A take-out robot of about 355 kg with its payload stands on a moulding press through one plate welded under its hollow column, and 150 of these plates are needed a year. From the plate's centre, with x along the robot's beam, the press adapter has M16 threads at x = -170, 0 and 170 and y = ±80; the column measures 350 (x) by 120 (y) outside with 8 mm walls, a 20 mm web meets the plate along y = 0 from x = 175 outward, and the platen ends at y = -110. With the carriage braking hard at the far end, the column brings in about 4 kN m that tips toward +x, and the underside must sit flat on the adapter after welding.

Tipping about the plate's +x edge sets the thickness. With bolts 382, 212 and 42 mm from that edge, the furthest pair takes about 4 kN a bolt. Each bolt sits 20 mm outside the column's face, so 80 N m bends a strip of plate some 60 mm wide; at 19.5 mm thick that is about 21 MPa.

S235 welds well to the column, and a laser cuts outline, holes and opening in one go. The plate is 425 x 200 mm, which leaves 10 mm to the platen's edge and gives the web 37 mm to stand on. The six holes are 18 mm, for easy placing on the adapter.

Welding pulls the plate out of flat, so it starts 20 mm thick and 0.5 mm is ground off the underside afterwards. The 270 x 70 mm opening lies inside the column's walls and vents it.

The model, in FreeCAD:

```python
"""Foot. The plate's centre lies at x = 440, y = 0. Its underside, on z = 0, is ground after welding."""

import FreeCAD as App
import Part
from FreeCAD import Vector

GRIND = 0.5
PEDESTAL_X = 440
FOOT_L, FOOT_W, FOOT_T, FOOT_HOLES = 425, 200, 20 - GRIND, (170, 80)
COLUMN_L = 350
COLUMN_W = 120


def rounded_plate(length, width, r):
    """A plate as thick as the foot, centred on the pedestal, with its upright edges rounded."""
    plate = Part.makeBox(length, width, FOOT_T, Vector(PEDESTAL_X - length / 2, -width / 2, 0))
    return plate.makeFillet(r, [e for e in plate.Edges if e.BoundBox.ZLength > FOOT_T / 2])


foot = rounded_plate(FOOT_L, FOOT_W, 12)
vent = rounded_plate(COLUMN_L - 80, COLUMN_W - 50, 20)  # vent of the column
bores = [
    Part.makeCylinder(18 / 2, FOOT_T, Vector(PEDESTAL_X + k * FOOT_HOLES[0], y, 0))
    for k in (-1, 0, 1)
    for y in (-FOOT_HOLES[1], FOOT_HOLES[1])
]  # M16 into the press's adapter

result = foot.cut([vent] + bores)
Part.show(result)
```
